This part is the shelf under two cathode-ray monitors that hang from the ceiling on one post. Staff push and pull the whole support by a grab rail fixed beneath the shelf.

Datum: midway between the two monitors' screw patterns, on the shelf's top.
- Monitors: 32 kg each, centres 495 apart. Each is held from below by four M6 screws, 110 x 140.
- Post sleeve: 60 x 60, turned 11°, standing on top, centred 27 to the left and 196 behind.
- Two stiffening ribs, up to 60 deep, stand under the sleeve.
- Grab rail: 28 mm tube, held under the rear edge.
- Depth: 100 at most. No sharp edges where hands reach.
- 60 a year.

One monitor pulls on the beam with 32 x 9.81 x 0.275 = 86 N m about the sleeve. A flat 4 mm sheet would sag, so I fold all four edges down 78. The two long folds raise the section modulus to about 14,000 mm³, and the stress falls to 6 MPa. The folds also hide the ribs and give the grab rail an edge to be welded to.

The blank is laser-cut from 4 mm S355 and bent to 660 x 330, with an inner radius of 6 and relieved corners, so that the bends do not tear. Eight 6.6 holes take the monitors' screws.

Hands that reach for the rail meet the folds. Left as cut, every edge there would be square and sharp, and the folds would end in bare points at the open corners. So I round the folds' eight free corners to a radius of 10 in the blank, and have the cut edges of sheet and folds broken by 1 before painting. The screws' holes are only deburred: a break of 1 would leave the 10 mm heads a seat 0.7 wide instead of 1.7.

The weak spot is the rear. The edge lies 215 behind the datum, while the sleeve's back wall stands at about 226. Only three of its walls can be welded to the top. That joint needs a load test with someone hanging on the rail.

The part in CadQuery (millimetres):

```python
"""Monitor beam. Lies on its top, as it is folded, with its front toward +y.
The origin is the middle of the sheet; the brief's datum lies at y = 50."""

import cadquery as cq

SIDES = (1, -1)
CLEARANCE = {3: 3.4, 3.5: 3.9, 4: 4.5, 5: 5.5, 6: 6.6, 8: 9, 10: 11, 12: 13.5}
BEAM = (660, 330, 78)
DATA_PITCH = 495


def grid(length, width, x=0, y=0):
    return [(x + i * length / 2, y + j * width / 2) for i, j in ((-1, -1), (1, -1), (1, 1), (-1, 1))]


def folded(span, depth, height, thick, radius):
    """A sheet on z = 0 with its two x edges folded up; radius is the inner one."""
    outer = (
        cq.Workplane("XY")
        .box(span, depth, height, centered=(True, True, False))
        .edges("|Y and <Z")
        .fillet(radius + thick)
    )
    inner = (
        cq.Workplane("XY", origin=(0, 0, thick))
        .box(span - 2 * thick, depth, height, centered=(True, True, False))
        .edges("|Y and <Z")
        .fillet(radius)
    )
    return outer.cut(inner)


def tray(length, width, height, thick):
    """A sheet on z = 0 with four edges folded up, relieved at the corners."""
    ends = folded(length, width - 6 * thick, height, thick, 1.5 * thick)
    sides = folded(width, length - 6 * thick, height, thick, 1.5 * thick)
    return ends.union(sides.rotate((0, 0, 0), (0, 0, 1), 90))


MONITOR_BOLTS = [p for side in SIDES for p in grid(110, 140, side * DATA_PITCH / 2, 50)]

beam = tray(*BEAM, 4)
beam = beam.cut(cq.Workplane("XY").pushPoints(MONITOR_BOLTS).circle(CLEARANCE[6] / 2).extrude(4))
# The folds' free corners are rounded for the hands. The cut edges of sheet and folds are also broken by 1, which is not drawn
beam = beam.faces(">Z").edges().filter(lambda edge: edge.Length() < 5).fillet(10)

result = beam
```
